Housing of a 12 V axial fan. Datum: outlet face z = 0, axis at the centre, inlet toward +z.

- Outside: standard 120 x 120 x 38, with 4.4 mm holes on a 105 square for rubber bushes that reach 3.5 deep.
- Motor: bought; foot at z = 2, 12 mm spigot below it, three M2.5 x 6 screws from the outlet on a 21 mm circle; driver board 44 across at z = 4.8.
- Impeller: 113.6 across, five blades from z = 7.4 to 29.7, 5,500 rpm. Tip gap about 1 mm.
- Four leads, 1.7 across, start 15 to 19 from the axis and must reach the rim clear of the blades, without rattling.
- A hinge fills the space outside a 121 mm circle at one corner, from z = 3.4 to 34.6 at the outer edge. Its handle runs along the side to the next corner, where it reaches 4.2 inside the fan's outline, from z = 5 to 33.
- Air to 60 °C, flame class V-0.
- 100,000 a year.

The tip gap rules the material: PBT-GF30 V0 is stiff and keeps its shape when warm. The throat is 115.6 at its narrowest, which leaves 1.0 round the blades, and it flares at both faces.

Between the flanges only a round wall, 1.7 to 2 thick, remains, 119.6 across. That leaves the corners free for the hinge and its handle. The flanges thin from 3.5 toward their edges as draft for the slides.

Four struts carry a 46 mm base with a 12.2 hole for the spigot. Four against five blades means that only one blade lines up with a strut at a time. The struts end at z = 4.5, so 2.9 remain to the blades. One is wider and holds a channel 8.2 x 3 for the leads, open to the outlet, with three small tabs to keep them in. The tabs and the openings behind them reach in 4, so that each tab covers two leads. The two middle leads start about 2.25 from the channel's walls, so tabs that reach in only 2 would cover just the outermost lead on each side, and the middle ones could drop out and rattle. Beside each tab 4.2 stays open, through which the leads are laid in, the covered pair first.

It is injection moulded, gated in the base, with two slides for the waist.

The part in FreeCAD (millimetres):

```python
"""Fan frame."""

import math

import FreeCAD as App
import Part
from FreeCAD import Vector

WALL = 2
PLAY = 0.2
DRAFT = 0.5
FAN, FAN_T, HOLE_PITCH, HOLE_D = 120, 38, 105, 4.4
FLANGE, THROAT_D, THROAT_WALL = 3.5, 115.6, 2
BASE_D, BASE_H = 46, 4.5
STRUTS, STRUT_ANGLE, STRUT_OFFSET, STRUT_W = 4, -74, 11, 4.4
CHANNEL_W = 8.2
CHANNEL_H = 3
PAD_X = 13
LEAD_TABS = [(35, -1), (44, 1), (50, -1)]  # along the strut, and the side
SPIGOT_D = 12
SCREW_D = 2.5
SCREW_R = 10.5
SCREWS = 3

ORIGIN = Vector(0, 0, 0)
Z = Vector(0, 0, 1)


def span(x0, x1, y0, y1, z=0):
    """A rectangle between its edges."""
    corner = Vector(min(x0, x1), min(y0, y1), z)
    return Part.makePlane(abs(x1 - x0), abs(y1 - y0), corner).rotated(ORIGIN, Z, STRUT_ANGLE)


def polygon(points):
    """A flat face from its corners."""
    return Part.Face(Part.makePolygon(points + points[:1]))


def turned(*profile):
    """A solid of revolution about z from (radius, z) corners."""
    solid = polygon([Vector(r, 0, z) for r, z in profile]).revolve(ORIGIN, Z, 360)
    return solid.rotated(ORIGIN, Z, STRUT_ANGLE + 15)  # keeps the seam inside a strut


def square(side, height):
    """A square block centred on z."""
    return Part.makeBox(side, side, height, Vector(-side / 2, -side / 2, 0))


def outline(size, z):
    """The fan's outline, its corners rounded about the screw holes."""
    c = HOLE_PITCH / 2
    centres = [(c, c), (-c, c), (-c, -c), (c, -c)]
    arcs = [
        Part.makeCircle(size / 2 - c, Vector(x, y, z), Z, 90 * k, 90 * (k + 1))
        for k, (x, y) in enumerate(centres)
    ]
    edges = []
    for k, arc in enumerate(arcs):
        following = arcs[(k + 1) % 4]
        edges += [arc, Part.makeLine(arc.Vertexes[-1].Point, following.Vertexes[0].Point)]
    return Part.Wire(edges)


def waist():
    """The room between the fan's flanges, drafted toward both sides."""
    reach = FAN / 2 + 1
    outer = FLANGE - 0.01 * reach
    profile = [(0, FLANGE), (reach, outer), (reach, FAN_T - outer), (0, FAN_T - FLANGE), (-reach, FAN_T - outer), (-reach, outer)]
    room = polygon([Vector(x, -reach, z) for x, z in profile]).extrude(Vector(0, 2 * reach, 0))
    return room.cut(Part.makeCylinder(THROAT_D / 2 + THROAT_WALL, FAN_T))


def tab_blocks(z, height):
    """Blocks with the outlines of the three tabs that hold the leads."""
    blocks = []
    for x, side in LEAD_TABS:
        edge = STRUT_OFFSET + side * CHANNEL_W / 2
        blocks.append(span(x - 1.5, x + 1.5, edge, edge - side * 4, z).extrude(Vector(0, 0, height)))  # each covers two leads
    return Part.makeCompound(blocks)


throat, base, pilot = THROAT_D / 2, BASE_D / 2, (SPIGOT_D + PLAY) / 2

passage = turned(
    (0, 0), (throat + 3, 0), (throat, FLANGE - 0.5), (throat, BASE_H), (throat + 0.3, FAN_T - FLANGE + 0.5), (throat + 3, FAN_T), (0, FAN_T)
).common(square(FAN - 2.2, FAN_T))

struts = []
inset = BASE_H * math.tan(math.radians(2))
for k in range(STRUTS):
    width = STRUT_W if k else CHANNEL_W + 2.6
    y0, y1 = STRUT_OFFSET - width / 2, STRUT_OFFSET + width / 2
    section = polygon([
        Vector(10, y0 + inset, 0),
        Vector(10, y1 - inset, 0),
        Vector(10, y1, BASE_H),
        Vector(10, y0, BASE_H),
    ])
    strut = section.extrude(Vector(FAN / 2 + 5 - 10, 0, 0))
    struts.append(strut.rotated(ORIGIN, Z, STRUT_ANGLE + 360 / STRUTS * k))
struts = Part.makeCompound(struts).common(
    square(FAN - 1, BASE_H).cut(Part.makeCylinder(BASE_D / 2 - 1, BASE_H))
)

slope = math.tan(math.radians(DRAFT))
size = FAN + (FAN_T - 2 * FLANGE) * slope  # the flanges are FAN across at their widest
end_size = size - FAN_T * slope
frame = Part.makeLoft(
    [outline(end_size, 0), outline(size, FAN_T / 2), outline(end_size, FAN_T)], True, True
)
for x in (-HOLE_PITCH / 2, HOLE_PITCH / 2):
    for y in (-HOLE_PITCH / 2, HOLE_PITCH / 2):
        frame = frame.cut(Part.makeCylinder(HOLE_D / 2, FAN_T, Vector(x, y, 0)))
frame = frame.cut(passage).fuse(struts).cut(waist())
frame = frame.fuse(
    turned((pilot, 0), (base - 0.1, 0), (base, BASE_H), (base - 1.5, BASE_H), (base - 1.6, WALL), (pilot, WALL))
)

# for the motor's screws
for k in range(SCREWS):
    screw = Part.makeCylinder(SCREW_D / 2 + PLAY, WALL, Vector(SCREW_R, 0, 0))
    frame = frame.cut(screw.rotated(ORIGIN, Z, STRUT_ANGLE + 360 / SCREWS * k))

# lead channel
channel = span(PAD_X - 2.5, FAN, STRUT_OFFSET - CHANNEL_W / 2, STRUT_OFFSET + CHANNEL_W / 2)
frame = frame.cut(channel.extrude(Vector(0, 0, CHANNEL_H)))

# the leads pass through the flange here
frame = frame.cut(
    channel.extrude(Vector(0, 0, FLANGE)).cut(Part.makeCylinder(throat + THROAT_WALL, FLANGE))
)

# openings in the lead channel's floor, behind the tabs
frame = frame.cut(tab_blocks(1, BASE_H - 1)).fuse(tab_blocks(0, 1))

result = frame.removeSplitter()
Part.show(result)
```
